- Needed: 200,000 a year, two per robot vacuum. Each carries a drive wheel and joins it to its gear.
- Depth counts from the axle's wheel end.
- 0 to 5.5: the wheel's hub, with a hexagonal socket 5.1 mm across flats. The wheel must come off, away from the gearcase, with one M2.5 screw.
- 6.5 to 10.5 and 20.1 to 24.1: sintered bushes, 6.05 mm bore.
- 12.5 to 14.0: clearance hole of 7.8 mm in the gearcase.
- 14.15 to 19.95: nylon gear, 5.94 mm bore, pushed on from the far end. It needs a positive seat at 14.15.
- The case is closed at 24.9.
- Loads: 10 N from the wheel at depth 3.7, and 0.5 N m peak torque either way. Floor damp reaches the wheel end.

Bushes and gear call for a straight 6 mm shaft, interrupted once by a seat for the gear. A header forms that seat as a collar, 7.4 mm across and 1.2 mm thick, and presses the hexagon in the same run. Turning would cut the whole shaft down from thicker bar, 200,000 times a year.

The hexagon is 5 mm across flats and 5.5 mm long, so it fills the socket. With the screw's hole through it, 500 N mm gives about 500 / 22 = 23 MPa in shear, little for soft steel. Bending is smaller still: 10 N at 4.8 mm from the first bush's middle.

A knurl under the gear bites into the nylon and carries the torque. Smooth, the shaft's 104 mm2 there would need 500 / (3 x 104 x 0.2) = 8 MPa of lasting pressure, more than damp nylon keeps up at a press of 0.06 mm. So 38 straight teeth are rolled up to 6.2 mm across, from 14.6 to 19.5, which stays clear of collar and bush. They reach 0.13 mm into the gear's bore. At peak torque their flanks push on the nylon with 500 / (3 x 38 x 0.13 x 4.9) = 7 MPa, where damp nylon yields at about 40. The M2.5 thread is 6 mm deep in an 8 mm hole, drilled and tapped afterwards.

At 24.5 mm long, the axle passes right through the second bush and ends 0.4 mm short of the case. Its far end is bevelled to start gear and bush. Zinc keeps off rust.

CAD program (FreeCAD, mm):

```python
"""Wheel axle. Knurled under the gear, which is pressed up to a collar; a hexagon drives the wheel, and an M2.5 screw holds it."""

from math import cos, radians, sin, sqrt

import FreeCAD as App
import Part
from FreeCAD import Vector


def polar(length, angle, z=0):
    return Vector(length * cos(radians(angle)), length * sin(radians(angle)), z)


WHEEL_X = 114
WHEEL_W = 16
ARM_X = 122.8
ARM_PLATE = 1.5
AXLE_D = 6
AXLE_HEX = 5
AXLE_L = 24.5
HEX_L = 5.5
COLLAR_D = 7.4
COLLAR_T = 1.2
KNURL = (14.6, 19.5)  # clear of collar and bush
KNURL_D = 6.2
KNURL_TEETH = 38
GEAR_HUB = 0.35
FACE = 2.3
GEAR_GAP = 0.5
PLANES = [ARM_PLATE + GEAR_GAP + k * (FACE + GEAR_GAP) for k in range(3)]


def prism(corners, height):
    """The polygon through the corners, extruded upwards."""
    return Part.Face(Part.makePolygon(corners + corners[:1])).extrude(Vector(0, 0, height))


def hexagon(flats, height):
    return prism([polar(flats / sqrt(3), 60 * k) for k in range(6)], height)


def cylinder(d, start, end):
    return Part.makeCylinder(d / 2, end - start, Vector(0, 0, start))


WHEEL_FACE, HUB_SEAT = WHEEL_X - WHEEL_W / 2 - ARM_X, 4.3  # the wheel's inner face, and from there to the axle's end
COLLAR_TOP = PLANES[0] - GEAR_HUB - WHEEL_FACE - HUB_SEAT


def knurl_teeth():
    """Rolled: the teeth rise above the shaft as far as the grooves sink into it."""
    levels = (KNURL_D / 2, AXLE_D - KNURL_D / 2)
    corners = [polar(levels[k % 2], 180 / KNURL_TEETH * k, KNURL[0]) for k in range(2 * KNURL_TEETH)]
    return prism(corners, KNURL[1] - KNURL[0])


axle = hexagon(AXLE_HEX, HEX_L).multiFuse([
    cylinder(AXLE_D, HEX_L, KNURL[0]),
    cylinder(COLLAR_D, COLLAR_TOP - COLLAR_T, COLLAR_TOP),
    knurl_teeth(),  # the knurl takes the place of the smooth surface
    cylinder(AXLE_D, KNURL[1], AXLE_L - 0.6),
    Part.makeCone(AXLE_D / 2, AXLE_D / 2 - 0.4, 0.6, Vector(0, 0, AXLE_L - 0.6)),
]).removeSplitter()

axle = axle.cut(cylinder(2.5, 0, 6))
screw_hole = cylinder(2.05, 0, 8).fuse(Part.makeCone(1.025, 0, 0.6, Vector(0, 0, 8)))
axle = axle.cut(screw_hole).removeSplitter()

result = axle
Part.show(result)
```
